At each upper front corner of a toy helicopter's cabin, the side frame meets a short cross bar. Design the angle piece that joins them. One shape should do for left and right; 40,000 a year.

Datum: the side peg's axis, on the inner face of the side frame. x runs back along the roof, y inward. The side peg runs along y and leaves 1.87 mm for your piece behind the frame. The cross bar is 8 mm wide and lies against the plane x = −7.5, on its front side. Its peg runs along x at y = 7.5 and also leaves 1.87 mm. Both pegs have a 4.08 shank with flats 2.9 apart, and a key bit 6.1 long and 2.9 wide, which passes through your piece and then turns by 90° to stand upright. Stay within 12 mm in height. The toy, 1.3 N, may be lifted by this corner.

Both pegs leave the same gap, so plate and flange are both 1.9 mm thick and get squeezed by 0.03. That takes the rattle out of the corner.

Each hole is a 4 mm circle with a slot 7 × 3.1 across it, so the key bit passes and then bears on solid material after its quarter turn. The flange is 8 mm wide like the cross bar and 13.5 long, which leaves 2.5 mm beyond its slot. The plate is 10 high for most of its length. The piece is symmetrical about its middle plane, so turning it over makes the other hand.

Lifting bends the flange at its root: 1.3 N × 5.6 mm / 4.7 mm³ = 1.5 MPa. PA6 has plenty in hand and stands the repeated squeezing. A bent sheet would do the job too, but moulding gives soft edges without a deburring step. Chamfers of 0.25 mm run round both plate and flange: on the plate's top and bottom alone, they would leave the flange and the plate's rear end square in a child's hand. The mould's halves part across both legs, and a slide forms each keyhole.

The part in CadQuery (millimetres):

```python
"""Corner bracket. The plate lies on y = 0 with its hole at the origin; the flange turns toward +y."""

import cadquery as cq

GRID = 15
HALF = GRID / 2
EDGE = 0.25  # chamfer round plate and flange
AXLE = 4  # diameter of the keyholes' round middle
STRUT_W = 8
STRUT_T = 2.8
SINK = 0.9
KEY_W = 3.1
BRACKET_T, BRACKET_H, FLANGE_W = STRUT_T - SINK, 10, 13.5
BRACKET_PLATE_L, BRACKET_SLOT, BRACKET_CORNER = 12.5, 7, 1


def keyhole(length, d=AXLE):
    """An axle hole with two key slots along x."""
    return cq.Sketch().rect(length, KEY_W).circle(d / 2).clean()


BRACKET_HOLES = [cq.Workplane("XZ"), cq.Workplane("YZ", origin=(-HALF, HALF, 0))]

plate = (
    cq.Workplane("XY", origin=(HALF - BRACKET_PLATE_L, 0, 0))
    .box(BRACKET_PLATE_L, BRACKET_T, BRACKET_H, centered=(False, False, True))
    .edges()
    .chamfer(EDGE)
)

bracket = (
    cq.Workplane("XY")
    .polyline(
        [
            (-HALF + BRACKET_CORNER, 0),
            (0, 0),  # ends inside the plate
            (0, BRACKET_T),
            (-HALF + BRACKET_T, BRACKET_T),
            (-HALF + BRACKET_T, FLANGE_W),
            (-HALF, FLANGE_W),
            (-HALF, BRACKET_CORNER),
        ]
    )
    .close()
    .extrude(STRUT_W / 2, both=True)
    .edges("#Z or >Y")
    .chamfer(EDGE)
    .union(plate)
)
for hole in BRACKET_HOLES:
    bracket = bracket.cut(hole.placeSketch(keyhole(BRACKET_SLOT)).extrude(BRACKET_T, both=True))

result = bracket
```
